- Keeps three hoses or cables in order on the side of an excavator's stick, where they come out of a loop past the elbow.
- Datum: outer face of a steel foot plate, 128 x 128 x 6 mm, bolted to the stick. This part is welded to its middle.
- The lines run parallel to that face. Their centres are 34, 61 and 88 mm from it, and each is up to 20 mm across.
- They shift a little lengthwise as the elbow moves, so they mustn't be pinched.
- Load: hose weight, tugs, and knocks from rubble on the outside.
- 40 a year, two per machine.

The hoses must slide but not wander, so this is a closed eye and not a tight clamp. I cut it from 20 mm mild steel plate by laser. The thickness gives the hoses some length to lie on, and mild steel is enough for a guard that may get bent and replaced.

The slot is 28 mm wide and runs from 22 to 100 mm off the foot. The outer hoses reach from 24 to 98 mm, so they have 2 mm at each end and 8 mm across. Its corners have 12 mm radii. Left as the laser cuts them, its edges would be sharp on both faces of the plate, and would chafe the hoses that slide over them. So they are rounded to a 3 mm radius all round, on both faces, before the part is painted; that leaves 14 mm of flat for the hoses to lie on.

The body is 76 mm wide at the weld and tapers to 64 mm at the top, with 20 mm corners so that rubble slides off. The bar outside the last hose is 18 mm thick and takes the knocks. The hoses are threaded through before their fittings go on.

The model, in CadQuery:

```python
"""Stick hose clamp."""

import cadquery as cq

slot = (
    cq.Workplane("XY")
    .center(0, 61)
    .rect(28, 78)
    .extrude(10, both=True)
    .edges("|Z")
    .fillet(12)
)

result = (
    cq.Workplane("XY")
    .polyline([(-38, 0), (38, 0), (32, 118), (-32, 118)])
    .close()
    .extrude(10, both=True)
    .edges("|Z")
    .edges(">Y")
    .fillet(20)
    .cut(slot)
    .faces("|Z")
    .edges(cq.selectors.BoxSelector((-15, 20, -11), (15, 102, 11), boundingbox=True))
    .fillet(3)  # the hoses slide over the slot's edges
)
```
